In our tilting rotary table, each worm runs in a round carrier that the fitter turns to take up play. Please design the cap that closes the carrier's mouth, keeps the gear oil in and clamps the carrier once it is set.

Measure from the carrier's axis and the outer face of its flange. The flange is 86 mm across and 10 mm thick. It has four arc slots, 6 mm wide, on a 72 mm circle, and lets the carrier turn 8° each way. Behind the slots the casting has four M5 threads, 11 mm deep. A 55 × 2 mm O-ring lies in a recess in the flange, 1.5 mm deep and 1 mm off centre.

The worm can push the carrier outward with 248 Nm / 0.0568 m = 4.4 kN. Oil must drain through the cap, past a standard G1/4 plug 10 mm long. Coolant and chips reach it. There is room for 88 mm across and 25 mm outward. We need 600 a year.

The same four screws can close the carrier and clamp it, so I run M5 × 30 screws through the cap and the flange's slots into the casting. The cap is a plain disc turned from 6061-T6 aluminium and anodised against coolant.

At 86 mm across it covers the slots out to the flange's rim. The screw heads sit in counterbores with 11 mm of metal below them, which leaves 30 − 11 − 10 = 9 mm of screw in the casting. The worm's 4.4 kN adds 1.1 kN at each head, or 33 MPa on the 33 mm² beneath it.

The inner face is flat. It squeezes the O-ring by 0.5 mm wherever the off-centre recess has been turned to.

The cap is 20 mm thick. A G1/4 thread on its axis, 13 mm deep, takes the whole 10 mm plug, and the hole goes on through to the oil. The rim tapers to 66 mm at the outer face.

The model, in CadQuery:

```python
"""Worm cap."""

import cadquery as cq

FLANGE_D = 86
WORM_CAP_H = 20
G14 = 13.16                       # pipe thread G1/4
G14_DRILL = 11.8

WORM_CAP = [(0, 0), (FLANGE_D / 2, 0), (FLANGE_D / 2, 11), (33, WORM_CAP_H), (0, WORM_CAP_H)]

result = (
    cq.Workplane("XZ")
    .polyline(WORM_CAP)
    .close()
    .revolve(360, (0, 0), (0, 1))
    .faces(">Z")
    .workplane(origin=(0, 0, 0))
    .polarArray(72 / 2, 45, 360, 4)
    .cboreHole(5.5, 9.5, 9)
    .faces(">Z")
    .workplane(origin=(0, 0, 0))
    .cboreHole(G14_DRILL, G14, 13)
)
```
